We need 400 a year of an upright that carries one side of the rear axle under the deck of a small toy. Take the axle's centre as datum. The axle is a 3.50 to 3.55 mm dowel that turns freely at up to about 200 rpm. The deck is a 3 mm sheet whose underside lies 8.6 mm above the axle. It has a slot 3.2 mm wide, open to the rear, which starts right above the axle and runs 6 mm back to the deck's edge; the upright slides in there from behind.

A collar of 8 mm diameter runs against the outer face. A switch on the deck leaves 6.5 mm of room ahead of the axle, and the floor is 17.5 mm below it. The toy weighs 1.2 N in all and is used indoors.

The deck's slot is 3.2 mm wide, so the upright is laser-cut from 3 mm MDF. It joins the deck as a halving joint: its front half has a slot 3.2 mm high and 6 mm deep, which meets the deck's own 6 mm slot. The two lock square to each other over 12 mm, and a little wood glue keeps them there.

The piece is 12 mm wide, 6 mm to each side of the axle, which stays clear of the switch. It is 21.6 mm tall. That leaves 3.8 mm of MDF above the slot to hold the deck from above, and 4 mm under the axle's hole.

The hole is 3.9 mm, so the dowel has 0.35 to 0.4 mm of play. It turns directly in the MDF; at 1.2 N and this speed a bush would only add a part. The outer face, left flat, is the collar's thrust face. The corners are rounded to 1 mm.

The part in CadQuery (millimetres):

```python
"""Axle support. About the axle's hole; x runs to the tail."""

import cadquery as cq

SHEET = 3  # MDF
RUNNING_BORE = 3.9
BUTTON_H = 1.65
BOX_H = 22.5
CHASSIS_Z = BOX_H / 2 + BUTTON_H + 0.2  # underside
DECK_Z = CHASSIS_Z + SHEET
AXLE_Z = 4.5
SUPPORT_W, SUPPORT_ABOVE, SUPPORT_BELOW, SUPPORT_R = 12, 4, 6, 1
LAP_PLAY = 0.2  # halving joint of support and chassis

support_h = SUPPORT_BELOW + DECK_Z - AXLE_Z + SUPPORT_ABOVE
lap_h = SHEET + LAP_PLAY

support = (
    cq.Workplane("XY")
    .moveTo(0, support_h / 2 - SUPPORT_BELOW)
    .rect(SUPPORT_W, support_h)
    .extrude(SHEET)
    .edges("|Z")
    .fillet(SUPPORT_R)
    .moveTo(-SUPPORT_W / 2, CHASSIS_Z - AXLE_Z + lap_h / 2)  # takes the chassis
    .rect(SUPPORT_W, lap_h)
    .cutBlind(SHEET)
    .moveTo(0, 0)
    .circle(RUNNING_BORE / 2)
    .cutBlind(SHEET)
)

result = support
```
